Over a toy robot's head goes the band of its headphones, and children will lift the toy by it, with up to 20 N. Seen from the front, the head's outline is |x|³ + |z|³ = 28³ in mm, around a centre on its middle line. The head is two shells with 1.5 mm walls, which close on each other along that outline. The earphones sit 1.5 mm behind this seam, 11.3 mm above the centre and 30.5 mm out to each side, tilted up by 6°. Each has a housing, 12.8 by 18.4 mm, with a 3.2 by 7.2 mm slot, under a pad that is cemented to the band through that slot. Production is 200,000 toys a year.

Cement alone is a poor hold for a part that gets used as a handle, so the seam does the work. Three pegs, one on top and one at each side, have a 3 mm neck and a 5.4 mm head. They lie in matching pockets while the shells close, and then can't be pulled out. Even if one neck takes all 20 N, that is 20 / (3 × 3) = 2.2 MPa of tension. The band's middle lies 1.5 mm behind the neck's, which adds 20 × 1.5 / (3³ / 6) = 6.7 MPa of bending. The sum is 8.9 MPa, and ABS yields at about 40 MPa.

The band follows the outline 0.1 mm outside it at the top and sides, and 0.3 mm at the rounded corners between them. It is 15 mm wide and 3.3 mm thick. I mould it in ABS and part it along the middle of its width, from where it thins by 1° toward both edges. It is centred 1.5 mm behind the seam, in line with the earphones, and the pegs are set forward by as much.

A post of 3 by 7 mm at each ear passes through the housing's slot. It keeps the housing from turning, and the pad is cemented to it.

The part in build123d (millimetres):

```python
"""Headband. The centre of the head's outline is at z = 67.5. y = 0 is the middle of the band's width, +y points to the back, and the shells' seam is at y = -1.5."""

import functools
from math import cos, radians, sin, tan
from build123d import *

WALL = 1.5
SIDES = (1, -1)
CROWN_Z = 67.5
CROWN_R = 28
CROWN_FULL = 3
BAND_Y, BAND_W, BAND_T, BAND_END_Z, BAND_GAP = 1.5, 15, 3.3, 67.2, 0.1
BAND_PEG, BAND_PEG_HEAD, BAND_PEG_Z = 3, 5.4, 70.5
EAR_X, EAR_Z, EAR_LEAN = 30.5, 78.8, 6
EAR_POST, EAR_POST_TOP = (3, 7), 3
EAR_PLANE = Plane((EAR_X, 0, EAR_Z), x_dir=(0, 1, 0), z_dir=(cos(radians(EAR_LEAN)), 0, sin(radians(EAR_LEAN))))


def level(z):
    return Plane.XY.offset(z)


def block(x, y, z):
    """A box between pairs of coordinates."""
    return Solid.make_box(*(abs(b - a) for a, b in (x, y, z)), Plane((min(x), min(y), min(z))))


def oval_point(a, b, full, angle):
    """A point of an oval: full is 2 for an ellipse, and more for a squarer one."""
    c, s = cos(radians(angle)), sin(radians(angle))
    k = (abs(c) ** full + abs(s) ** full) ** (-1 / full)
    return a * c * k, b * s * k


def on_side(side):
    """Turns what is drawn for the +x side to that side."""
    return Rot(Z=0 if side > 0 else 180)


def band_pegs(grow=0):
    """Dovetailed pegs of the headband, locked in the seam of the shells"""
    neck, head, reach = BAND_PEG / 2 + grow, BAND_PEG_HEAD / 2 + grow, WALL + 0.2 + 5 * grow
    flank = [(1, neck), (-0.4, neck), (-1.3, head), (-reach, head)]
    with BuildPart() as peg:
        with BuildSketch(Plane.XZ):
            Polygon(*flank, *((x, -z) for x, z in flank[::-1]), align=None)
        extrude(amount=neck, both=True)
    return [*(on_side(side) * Pos(CROWN_R, 0, BAND_PEG_Z) * peg.part for side in SIDES), Pos(0, 0, CROWN_Z + CROWN_R) * Rot(Y=-90) * peg.part]


@functools.cache
def band_bow():
    r = CROWN_R + BAND_GAP + BAND_T / 2
    arch = [(x, 0, CROWN_Z + z) for x, z in (oval_point(r, r, CROWN_FULL, angle) for angle in range(0, 181, 10))]
    with BuildPart() as bow:
        with BuildLine():
            Spline((r, 0, BAND_END_Z), *arch[1:-1], (-r, 0, BAND_END_Z), tangents=((0, 0, 1), (0, 0, -1)))
        with BuildSketch(level(BAND_END_Z).shift_origin((r, 0, BAND_END_Z))):
            thin = BAND_T / 2 - BAND_W / 2 * tan(radians(1))
            Polygon((BAND_T / 2, 0), (thin, BAND_W / 2), (-thin, BAND_W / 2), (-BAND_T / 2, 0), (-thin, -BAND_W / 2), (thin, -BAND_W / 2), align=None)
            fillet([v for v in vertices() if abs(v.Y) > 1], 1.1)
        sweep()
    return bow.part


with BuildPart() as band:
    add(band_bow())
    # Rounded ends
    with BuildSketch(Plane.YZ):
        Polygon((0, BAND_END_Z + 0.1), (BAND_W / 2 + 0.2, BAND_END_Z + 0.4), (BAND_W / 2 + 0.2, 110), (-BAND_W / 2 - 0.2, 110), (-BAND_W / 2 - 0.2, BAND_END_Z + 0.4), align=None)
        fillet(vertices().group_by(Axis.Y)[1], 3.5)
    extrude(amount=40, both=True, mode=Mode.INTERSECT)
    add([Pos(0, -BAND_Y, 0) * peg for peg in band_pegs()])
    # Posts for the ears
    post = EAR_PLANE * block((-EAR_POST[0] / 2, EAR_POST[0] / 2), (-EAR_POST[1] / 2, EAR_POST[1] / 2), (-1.5, EAR_POST_TOP))
    add([on_side(side) * post for side in SIDES])

result = band.part
```
